A hand-sized 3D scanner sits inside a round cage of tracking targets, and 28 equal struts join the cage's aluminium nodes: 4200 struts a year. All sizes count from the cage's centre. Neighbouring node axes meet there at 63.4°, and each node reaches from 86 to 100 mm. It has slots 10.5 mm wide for the struts, open outward, whose floors lie 8.2 mm from the node's axis. Apart from its cameras and stem, which pass between the struts, the scanner's room reaches out to 82 mm and must stay clear. The struts carry only the light target pods and an occasional knock, but the cage must keep its shape as the room warms.

The nodes are aluminium, so the struts are too: the cage then grows evenly and its shape stays the same. A straight bar 10 mm deep between the nodes would come in to about 80 mm at its middle, into the scanner's room. The strut is therefore an arc about the cage's centre, from 87 to 97 mm, which keeps 5 mm clear.

An arc with a square section is a flat part, cut from 10 mm 6061-T6 plate without bending, then tumbled and painted. The last 5 mm at each end are masked and stay bare, as must the node's slots: epoxy on paint holds no better than the paint, and two coats would fill the gap for the bond. The plate can stay as rolled, since the slots leave 0.25 mm on each side for its tolerance and for epoxy. The ends are cut parallel to the node's axis, 8.3 mm from it, so they meet the slot's floor squarely with 0.1 mm for the bond. Each strut weighs about 23 g.

The part in CadQuery (millimetres):

```python
"""Cage strut."""

import math
import cadquery as cq

CAGE_R = 97
STRUT_W = 10
STRUT_T = 10
NODE_HUB = 8.2
STRUT_BOND = 0.1


def polar(r, angle, z=0):
    return cq.Vector(r * math.cos(math.radians(angle)), r * math.sin(math.radians(angle)), z)


def make_cage_strut():
    """An arc about the cage's centre. It lies on z = 0, so that centre is at (0, 0, STRUT_W / 2)."""
    half = math.degrees(math.atan(2)) / 2
    apex = cq.Vector((NODE_HUB + STRUT_BOND) / math.sin(math.radians(half)), 0, 0)
    wedge = (
        cq.Workplane("XY")
        .polyline([apex, apex + polar(2 * CAGE_R, -half), apex + polar(2 * CAGE_R, half)])
        .close()
        .extrude(STRUT_W)
    )
    return (
        cq.Workplane("XY")
        .circle(CAGE_R)
        .circle(CAGE_R - STRUT_T)
        .extrude(STRUT_W)
        .intersect(wedge)
    )


result = make_cage_strut()
```
